The upper of two guides for a sliding post, 76.2 x 50.8 mm with 5 mm corners and hard-anodised, keeps the suction heads of a crawler in line while they travel 106 mm in sandy water. With the post's axis and the guide's top face as datum, a 38.1 mm wide bar lies on that face, its centre line 107 mm behind the axis, with M8 threads 35 mm left and right; a cheek plate stands at 55 mm on each side, with clearance holes for M5 screws at 35 mm before and behind the axis, 10 mm below the face. A push on the heads presses the post forward against the guide with 750 N, a stop 64 mm wide and 4.8 mm thick, with 2 mm corners, on the post's rear lands on the top face with up to 900 N, and the cheeks are already fixed when the guide is bolted to the bar; 20 are needed a year.

Acetal slides on hard anodising without grease, so guide and bearing can be one piece, milled from 20 mm sheet. The opening has 0.4 mm of play in all.

The body is 110 mm wide to fill the space between the cheeks. A tail runs 126 mm back under the bar, so that the bar shares the push with the cheeks. Its holes are 10 mm for M8, because the cheeks have already set the guide's place.

In front of the post 19.4 mm of material remains. As a beam it sees 750 · 76.6/8 / (20 · 19.4²/6) = 6 MPa. The M5 threads are 15 mm deep and lie before and behind the opening, so they do not break into it. The stop lands on solid material at the root of the tail. Its corners leave 60 mm of edge, and the play leaves up to 0.4 mm of its thickness over the opening, so it presses with 900/(60 · 4.4) = 3.4 MPa.

CAD program (FreeCAD, mm):

```python
"""Anchor guide. The upper guide, with a tail that is bolted under the lift bar.

The origin lies on the post's axis at half the guide's thickness, 10 mm below its top face; y points to the rear.
"""

import FreeCAD as App
import Part
from FreeCAD import Vector

PITCH = {3: 0.5, 4: 0.7, 5: 0.8, 6: 1, 8: 1.25, 10: 1.5, 12: 1.75}
CLEAR = {3: 3.4, 4: 4.5, 5: 5.5, 6: 6.6, 8: 9, 10: 11, 12: 13}
BAR_W = 38.1
POST_W = 76.2
POST_D = 50.8
POST_R = 5
GUIDE_W = 110
GUIDE_D = 90
GUIDE_T = 20
GUIDE_SCREW = 35
LIFT_BAR_OFFSET, LIFT_BAR_BOLT_X = 107, 35  # the bar's centre line behind the post's axis, and its bolts to the left and right
SIDES = (-1, 1)  # left, right
RIGHT = Vector(1, 0, 0)
DOWN = Vector(0, 0, -1)


def rounded_box(width, depth, height, radius, y=0):
    """A box centred on (0, y, 0) with rounded upright edges."""
    box = Part.makeBox(width, depth, height, Vector(-width / 2, y - depth / 2, -height / 2))
    return box.makeFillet(radius, [e for e in box.Edges if e.BoundBox.ZLength > height / 2])


def holes(places, d, depth):
    """Drills for holes that open at a point, each facing out of the part."""
    return [Part.makeCylinder(d / 2, depth + 0.2, at + way * 0.2, way * -1) for at, way in places]


def tapped(places, m, depth):
    """Blind threads, drilled three pitches deeper."""
    return holes(places, m, depth) + holes(places, round(m - PITCH[m], 1), depth + 3 * PITCH[m])


GUIDE_HOLES = [(Vector(s * GUIDE_W / 2, k * GUIDE_SCREW, 0), RIGHT * s) for s in SIDES for k in SIDES]
ANCHOR_HOLES = [(Vector(s * LIFT_BAR_BOLT_X, LIFT_BAR_OFFSET, -GUIDE_T / 2), DOWN) for s in SIDES]


def post_opening():
    return rounded_box(POST_W + 0.4, POST_D + 0.4, GUIDE_T + 2, POST_R)


back = LIFT_BAR_OFFSET + BAR_W / 2
guide = rounded_box(GUIDE_W, back + GUIDE_D / 2, GUIDE_T, 3, y=(back - GUIDE_D / 2) / 2)
guide = guide.cut(post_opening())
guide = guide.cut(tapped(GUIDE_HOLES, 5, 15))
guide = guide.cut(holes(ANCHOR_HOLES, CLEAR[8] + 1, GUIDE_T + 1))

result = guide
Part.show(result)
```
